With the door of a 480 V panel open, people must not reach the main breaker's cable end and the feeder cables beside it, yet a fitter must get there with few screws. Take the middle between the fixing points as x = 0, the face of a steel end cover at the top as y = 0 and the seat of a bracket at the bottom as z = 0: the end cover, which stands forward to z = 43.9, has two slots, 26 × 3 mm, at x = ±70 and z = 0.95, and the bracket two M5 threads at x = ±70, y = -1,384.7. Below y = -991 the breaker's raised face ends at x = -113.4, with a shoulder beyond at z = -17.4; above the breaker, plastic fillers end at x = -222.4, and beyond them the steel pan lies open at z = -134.4; a side trim covers x = 55 to 212, its back at z = 91, its inner lip ending at z = 30.9, and left of x = 54 a bottom trim lies at z = 7 below y = -1,366. Yearly quantity: 2,000.

Two gaps decide the section. On the left, the breaker drops to its shoulder, so the cover's edge folds back and ends 2.3 mm above it. Higher up no breaker meets this edge: 113 mm stand open between fillers and cover, and a fold as short as the one over the breaker would leave 119 mm between its edge and the pan, so that a hand could reach under it to the cables. Above y = -980 this fold therefore runs back to z = -132, which is 2.4 mm short of the pan; the 11 mm left to the breaker let the cover slide down, and are too narrow for a finger. On the right, the side trim's lip stops 29 mm in front of the cover, enough for a hand. The right edge therefore stands forward 85 mm behind the trim and ends 4 mm short of its back, which shuts off that way to the cables, except round its ends: below the cover nothing stands right of the bottom trim, and the end cover stops 47 mm behind the side trim. A hand could pass at both. So this edge has a return at each end, as high as the edge itself and folded left to x = 59, 2 mm from the trim's lip. The returns start 4 mm in front of the cover's face, clear of the long bend.

These folds also stiffen a sheet 218 mm wide and almost 1.4 m long, so 1.9 mm DC01 will do.

At the top, two tabs 25 mm wide reach 9 mm into the end cover's slots. Only the lower end needs screws, two M5 through 5.5 mm holes, and their heads fit under the trims. With the trims off, undo these, the right one with a 100 mm screwdriver blade that reaches past the lower return beside it, and slide it down. It is laser-cut, folded and powder coated.

CAD program (build123d, mm):

```python
"""Right cover. Here the end cover's face is y = 628.65, and z = 0 is the cover's front, 1.9 before the bracket's seat."""

import math
from build123d import *

SHEET = 1.9  # 14 gauge; an inner bend radius is one thickness, unless it is named
COVER_START_Y = -768
COVER_SCREW_Y = -756
RIGHT_COVER_XS = (212, 430)
RIGHT_COVER_LIP = 17
RIGHT_COVER_BACK = 85
RETURN_X = 59  # the returns of the right edge end here, 2 from the side trim's lip
RELIEF = 2  # the slit beside a fold
COVER_FIX, COVER_TAB = 70, (25, 9)  # tabs and screws stand so far to each side of a cover's middle
SPACE_END = 628.65
PAN_FOLD_Y, PAN_FOLD_Z = SPACE_END - 980, -133.9  # above the main breaker the left fold runs back to the pan, and ends 2.4 short of it
CLEAR = {2.9: 3.2, 3.5: 4, 4.2: 4.5, 5: 5.5, 6: 7, 8: 9, 12: 14}  # the hole for a screw that passes through folded sheet or a bar
CUT = Mode.SUBTRACT
X, Y, Z = Vector(1, 0, 0), Vector(0, 1, 0), Vector(0, 0, 1)


def about(middle, size):
    return middle - size / 2, middle + size / 2


def both(half):
    return -half, half


def bent(points, t, r=None):
    """The section of a sheet of thickness t whose middle runs through the points, with inner radius r."""
    with BuildSketch() as sketch:
        with BuildLine():
            FilletPolyline(*points, radius=(r or t) + t / 2)
        trace(line_width=t)
    return sketch.sketch


def along_y(sketch, ys, mode=Mode.ADD):
    """Extrudes an (x, z) sketch."""
    extrude(Plane.XZ.offset(-ys[0]) * sketch, ys[1] - ys[0], dir=Y, mode=mode)


def along_z(sketch, zs, mode=Mode.ADD):
    """Extrudes an (x, y) sketch."""
    extrude(Plane.XY.offset(zs[0]) * sketch, zs[1] - zs[0], dir=Z, mode=mode)


def pad(xs, ys, zs, draft=0, r=0, pull=Z, mode=Mode.ADD, end_r=0):
    """A rectangle with corners r, extruded along the pull from the first value of that range to the second, narrowing by the draft. Its far end is rounded with end_r."""
    if pull == Z:
        run, size = zs[1] - zs[0], (abs(xs[1] - xs[0]), abs(ys[1] - ys[0]))
        plane = Plane((sum(xs) / 2, sum(ys) / 2, zs[0]), X, Z * run)
    else:
        run, size = xs[1] - xs[0], (abs(ys[1] - ys[0]), abs(zs[1] - zs[0]))
        plane = Plane((xs[0], sum(ys) / 2, sum(zs) / 2), Y, X * run)
    with BuildPart() as feature:
        with BuildSketch():
            RectangleRounded(*size, r) if r else Rectangle(*size)
        extrude(amount=abs(run), taper=draft)
        if end_r:
            fillet(feature.edges().group_by(Axis.Z)[-1], end_r)
    add(plane * feature.part, mode=mode)


def bosses(points, d, way, length, draft=0, mode=Mode.ADD):
    end, standing = d / 2 - length * math.tan(math.radians(draft)), (Align.CENTER, Align.CENTER, Align.MIN)
    with Locations(*[Plane(point, z_dir=way) for point in points]):
        Cone(d / 2, end, length, align=standing, mode=mode) if draft else Cylinder(d / 2, length, align=standing, mode=mode)


def holes(points, d, way, depth, draft=0):
    bosses(points, d, way, depth, draft, CUT)


def dead_front_cover(section):
    """Two tabs go into the end cover, two screws into a pan bracket."""
    with BuildPart() as part:
        along_y(bent(section, SHEET), (COVER_START_Y, SPACE_END - 0.5))
        for x in both(COVER_FIX):
            pad(about(x, COVER_TAB[0]), (SPACE_END - 1, SPACE_END + COVER_TAB[1]), (-SHEET, 0))
        holes([(x, COVER_SCREW_Y, 0) for x in both(COVER_FIX)], CLEAR[5], -Z, SHEET)
    return part.part


x, z = (RIGHT_COVER_XS[1] - RIGHT_COVER_XS[0] - SHEET) / 2, -SHEET / 2

low, high = COVER_START_Y, SPACE_END - 0.5

with BuildPart() as part:
    add(dead_front_cover([(-x, -RIGHT_COVER_LIP), (-x, z), (x, z), (x, RIGHT_COVER_BACK)]))
    pad(about(-x, SHEET), (PAN_FOLD_Y, high), (1 - RIGHT_COVER_LIP, PAN_FOLD_Z))
    for y in (low, high):  # room for the bends of the returns, and a slit under each
        pad(about(x, 2 * SHEET), about(y, 4 * RELIEF), (RELIEF, RIGHT_COVER_BACK + 1), mode=CUT)
    low, high = low + SHEET / 2, high - SHEET / 2
    along_z(bent([(RETURN_X, low), (x, low), (x, high), (RETURN_X, high)], SHEET), (2 * RELIEF, RIGHT_COVER_BACK))

result = part.part
```
